- Four of these carry a robot's electronics shelf, and its column above, over the floor plate: 160 a year.
- Distance from the floor plate's top to the shelf's underside: 133 mm. This sets the shelf's height.
- Both sheets have an 8.3 mm hole on the post's axis. The floor plate is 4 thick, the shelf 2.
- From below, an M5 screw reaches 12 above the floor plate's top.
- From above, an M5 stud reaches 12 into the post. A further post screws down on it and must clamp the shelf.
- Load: up to 200 N of push or pull, when someone shoves the robot's head.
- A moving arm passes 12 from the axis.
- Indoors, dry.

The length between the two sheets matters most, so the post gets a turned shoulder at each end, 133 mm apart. It is cut from 19 mm hexagon bar in 6061-T6. The flats let a spanner hold it while the screw and the next post are tightened. Across its corners the bar measures 22 mm, which keeps 1 mm from the passing arm.

An 8 mm pilot at each end finds the hole in its sheet. It is 1.7 long, shorter than the shelf's 2 mm, so the post above presses on the shelf and not on the pilot. Both ends are tapped M5, 16 deep, which leaves room beyond the 14 mm that the screw takes and the stud's 12. The ends are alike, so it can't be fitted upside down.

At 200 N the M5 thread's 14 mm² sees 14 MPa; the bar itself sees under 1.

CAD program (FreeCAD, mm):

```python
"""Lower post. The shelf lies on its shoulder."""

import math

import FreeCAD as App
import Part
from FreeCAD import Vector

FLOOR_GAP = 29
SHEET = 2
TRAY_T = 4
POST = 19
POST_THREAD = 16
POST_PILOT = 8
POST_PILOT_L = 1.7
SHELF_Z = 168
PITCH = {3: 0.5, 4: 0.7, 5: 0.8, 6: 1, 8: 1.25}
LEAD_IN = 0.5
TRAY_TOP = FLOOR_GAP + TRAY_T
LOWER_POST_L = SHELF_Z - SHEET - TRAY_TOP


def tapped(d, depth, mouth, direction):
    """A tapped hole from its mouth along direction, drilled three pitches deeper."""
    thread = Part.makeCylinder(d / 2, depth, mouth, direction)
    drill = Part.makeCylinder((d - PITCH[d]) / 2, 3 * PITCH[d], mouth + direction * depth, direction)
    return thread.fuse(drill)


def rims(shape, d):
    """The circular edges of that diameter."""
    return [e for e in shape.Edges if isinstance(e.Curve, Part.Circle) and abs(2 * e.Curve.Radius - d) < 0.01 and e.isClosed()]


def hexagon(across):
    r = across / 2 / math.cos(math.radians(30))
    points = [Vector(r * math.cos(math.radians(60 * i)), r * math.sin(math.radians(60 * i)), 0) for i in range(6)]
    return Part.Face(Part.makePolygon(points + [points[0]]))


length = LOWER_POST_L
pilot = POST_PILOT_L

bar = Part.makeCylinder(POST_PILOT / 2, length + 2 * pilot, Vector(0, 0, -pilot))
bar = bar.makeChamfer(LEAD_IN, rims(bar, POST_PILOT))
bar = bar.fuse(hexagon(POST).extrude(Vector(0, 0, length))).removeSplitter()
bar = bar.cut(tapped(5, POST_THREAD, Vector(0, 0, length + pilot), Vector(0, 0, -1)))
bar = bar.cut(tapped(5, POST_THREAD, Vector(0, 0, -pilot), Vector(0, 0, 1)))

result = bar.removeSplitter()
Part.show(result)
```
